A hollow gear in a robot's elbow runs on a bearing that must be held by the gear case's cover. This part carries the bearing and seals the cover round a cable tube. Distances run forward from the cover's rear face, in mm.

- The cover is aluminium, 12 thick, with a 74 H7 bore. From its front face the bore is opened to 77.2 for 4.4, with an 18° lead-in 1.8 long, for an O-ring of 2 mm cord.
- Bearing 60 × 78 × 10, from 17 to 27; its outer ring turns.
- The gear's rear face is at 15.
- A tube 55 across, 55.3 from 15 onwards, turns inside. A lip seal 55 × 68 × 8 runs on it, fitted from the rear.
- Tooth load 135 N; grease inside.
- The part must stay tight up to 90 °C.
- 800 a year.

Heat decides the fit. From 20 to 90 °C an aluminium bore of 74 mm outgrows steel by 12 × 10⁻⁶ × 74 × 70 = 0.062 mm, and H7 may add 0.030. That is 0.092 mm together, and flattening of the two surfaces takes about 0.005 mm more. An interference of 0.095 mm would fall 0.002 mm short, before any grinding tolerance, and the part could come loose at 90 °C. So the shrink fit is ground to 74 u6, which is 74.102 to 74.121 mm, and is drawn at 74.11 mm. At least 0.010 mm is then left, or 0.005 mm after flattening. That grips, so the part is shrunk in and needs no screws.

C45 gives a hard enough seat for the bearing in a thin wall: 60 mm outside and 56 mm inside, which clears the tube. A shoulder of 64 mm locates the inner ring and keeps off the turning outer one.

An 82 mm flange, 2 mm thick, stops against the cover's front and leaves 1 mm to the gear. Under it, a 77 mm step 1.8 mm long holds the O-ring past the lead-in. The ring goes on first and enters with the spigot.

At the rear, a 68 mm bore 8.5 mm deep takes the lip seal. Everything is round, so the part is turned from tube. Only the bearing seat and the shrink fit are ground.

CAD program (CadQuery, mm):

```python
"""Gear spigot. z runs forward, and the cover's rear face is at z = 93."""

import cadquery as cq

LEAD = 0.5  # lead-in chamfer of seats and spigots
PUSH = 0.005  # comes off a seat that must have no shake
SHRUNK = 0.11  # interference of a steel spigot that is shrunk into aluminium, ground to u6: it grips to 90 degrees C

GLAND = 1.55
RING_LEAD = 1.8  # lead-in of a bore that squeezes an O-ring, ISO 3601-2
BARREL_REAR = 105
GEAR_COVER_T = 12
TUBE_D = 55
ROLL_SEAL = (TUBE_D, 68, 8)
GEAR_BEARING, GEAR_BEARING_X, SPIGOT_D = (60, 78, 10), 110, 74  # 6812, under the roll gear's teeth, on a spigot in the cover


def stepped(start, steps, inside=False, chamfer=LEAD):
    """Points (d, z) along steps (d, to z) of a turned face, each outer corner chamfered."""
    s, points, z = -1 if inside else 1, [], start
    for k, (d, end) in enumerate(steps):
        before = min(chamfer, s * (d - steps[k - 1][0]) / 2) if k else chamfer
        after = min(chamfer, s * (d - steps[k + 1][0]) / 2) if k + 1 < len(steps) else chamfer
        points += [(d - 2 * s * before, z), (d, z + before)] if before > 0 else [(d, z)]
        points += [(d, end - after), (d - 2 * s * after, end)] if after > 0 else [(d, end)]
        z = end
    return points


GEAR_COVER_X = BARREL_REAR - GEAR_COVER_T
SPIGOT_GLAND_D, SPIGOT_FLANGE_D = SPIGOT_D + 2 * GLAND + 0.1, 82
SPIGOT_END = GEAR_BEARING_X + GEAR_BEARING[2] + 1

outside = stepped(GEAR_COVER_X, [
    (SPIGOT_D + SHRUNK, BARREL_REAR - RING_LEAD),
    (SPIGOT_GLAND_D - 0.2, BARREL_REAR),
    (SPIGOT_FLANGE_D, BARREL_REAR + 2),
    (64, GEAR_BEARING_X),
    (GEAR_BEARING[0] - PUSH, SPIGOT_END),
])
inside = stepped(GEAR_COVER_X, [
    (ROLL_SEAL[1], GEAR_COVER_X + ROLL_SEAL[2] + 0.5),
    (TUBE_D + 1, SPIGOT_END),
], inside=True)

result = (
    cq.Workplane("XZ")
    .polyline([(d / 2, z) for d, z in outside + inside[::-1]])
    .close()
    .revolve(360, (0, 0, 0), (0, 1, 0))
)
```
